This door closes the battery bay under the tail of a floor robot and lets the fan's exhaust out. Datum: robot's middle, y rearward, z above ground.
- Chassis recess with corners (±72.2, 99.5), (±72.2, 106.2), (±85, 115), open to the rear; roof at z 23.
- The outside continues the body: flat at z 15 out to radius 152, then a cone to radius 162 at z 24.
- 2.9 mm screws, 9.5 long, at (±51, 121), into bosses above the roof.
- Pack: 190 g, 70 × 37 mm, centred on y 122, underside at z 19.4. It rests on two 3.2 mm foam pads, 10 mm in x and 22 mm in y, that lie on the door at (±29, 122).
- An exhaust duct, x ±17, arrives from the front. Close its underside from y 97.1 to 102.
- Up to 5 l/s of air leaves here.
- Material V-0 to UL 94; 100,000 a year.

Because the door encloses lithium cells, it is moulded in V-0 ABS. Its 2.2 mm wall follows the body's floor and cone, with a 0.3 mm gap to the recess. Round the slots, a panel sunk 0.8 mm into the underside leaves only 1.4 mm. A V-0 rating holds only down to the thickness at which it was tested, so the ABS must be a grade rated V-0 at 1.4 mm or thinner. The floor's inner face is at z 17.2, so the 3.2 mm pads would stand up to 20.4. The pack at 19.4 squeezes them by 1 mm and cannot rattle.

Air leaves through 24 slots of 13 × 1.8 mm in two rows. Together they open about 545 mm², so 5 l/s passes at some 9 m/s. The first row fits between the two pads.

At each screw the floor rises into a 16 mm socket that meets the chassis roof. The screw clamps solid plastic there, its head stays well above the underside, and 7.3 mm of thread reaches into the boss. A tongue 33 mm wide at the front edge closes the duct.

CAD program (CadQuery, mm):

```python
"""Battery door."""

import cadquery as cq


def pair(x, y):
    return [(x, y), (-x, y)]


GAP = 0.3  # seam between neighbouring mouldings
FLOOR = 15  # ground clearance
R_BODY, R_FLOOR, CHAMFER_Z = 162.4, 152, 24
BIG_CLEAR = 3.3
DUCT_HALF = 17
BELLY_REAR = 97
DOOR_EDGE = [(72.2, 99.5), (72.2, 106.2), (85, 115), (84, 170)]
DOOR_ROOF, DOOR_WALL, SOCKETS, SOCKET_D = 23, 2.2, pair(51, 121), 16
DOOR_SLOT_PITCH, DOOR_SLOT_ROWS = 5, [(10, 121.2), (14, 138.7)]  # count, y
BAY_FRONT = 102


def symmetric(*half):
    """The corners of an outline from its half on +x."""
    return [*half, *((-x, y) for x, y in reversed(half))]


def level(z, y=0):
    """A horizontal workplane at height z."""
    return cq.Workplane("XY", origin=(0, y, z))


def hull(t):
    """The lower body's skin around the door, moved in by t."""
    top = CHAMFER_Z + 0.45 * t
    return (
        cq.Workplane("XZ")
        .polyline([(0, FLOOR + t), (R_FLOOR - 0.4 * t, FLOOR + t), (R_BODY - 0.4 - t, top), (0, top)])
        .close()
        .revolve(360, (0, 0, 0), (0, 1, 0))
    )


def door_form(t):
    """The hull with the door's two sockets, moved in by t."""
    sockets = (
        level(FLOOR - 1)
        .pushPoints(SOCKETS)
        .circle((SOCKET_D + 1.6 * t) / 2)
        .extrude(DOOR_ROOF - DOOR_WALL + t - (FLOOR - 1), taper=2)
    )
    return hull(t).cut(sockets)


# tail skid
skid_top = DOOR_ROOF - 1.5
skid_drop = skid_top - (FLOOR + 3.2)
skid = (
    level(skid_top)
    .center(0, R_FLOOR + 5.5)
    .slot2D(48, 9)
    .extrude(-skid_drop, taper=10)
    .intersect(level(skid_top).circle(R_BODY - 3.2).extrude(-skid_drop, taper=10))
)

# the door's edge, with its seam
door_height = DOOR_ROOF - (FLOOR - 1)
door_plan = (
    level(FLOOR - 1)
    .polyline(symmetric(*DOOR_EDGE))
    .close()
    .offset2D(-GAP, "intersection")
    .extrude(door_height, taper=2)
)
door_rear = level(FLOOR - 1).circle(R_BODY - 2.8).extrude(door_height, taper=2)

door = door_form(0).union(skid).cut(door_form(DOOR_WALL)).intersect(door_plan).intersect(door_rear)

# closes the duct
duct_end = level(FLOOR, BELLY_REAR + 0.1).box(
    2 * DUCT_HALF - 1, BAY_FRONT - BELLY_REAR - 0.1, DOOR_WALL, centered=(True, False, False)
)
door = door.union(duct_end)

# shallow recess around the vents
recess_low = symmetric((27.5, 111.8), (62.5, 160))
recess_high = symmetric((24.5, 113), (58, 159))
low = cq.Sketch().polygon([*recess_low, recess_low[0]]).vertices("<Y").fillet(7)
high = cq.Sketch().polygon([*recess_high, recess_high[0]]).vertices("<Y").fillet(6)
recess = (
    cq.Workplane("XY")
    .placeSketch(
        low.moved(cq.Location(cq.Vector(0, 0, FLOOR - 0.05))),
        high.moved(cq.Location(cq.Vector(0, 0, FLOOR + 0.8))),
    )
    .loft(ruled=True)
)
door = door.cut(recess)

for count, y in DOOR_SLOT_ROWS:
    vents = level(FLOOR, y).rarray(DOOR_SLOT_PITCH, 1, count, 1).slot2D(13, 1.8, 90).extrude(DOOR_WALL)
    door = door.cut(vents)

# finger ribs
ribs = (
    level(FLOOR - 0.5)
    .pushPoints([(x, 102 + 2.3 * k) for x, _ in SOCKETS for k in range(3)])
    .slot2D(18, 1.1)
    .extrude(0.6)
)
door = door.union(ribs)

# screw holes
door = door.cut(level(FLOOR).pushPoints(SOCKETS).circle(BIG_CLEAR / 2).extrude(DOOR_ROOF - FLOOR))

result = door
```
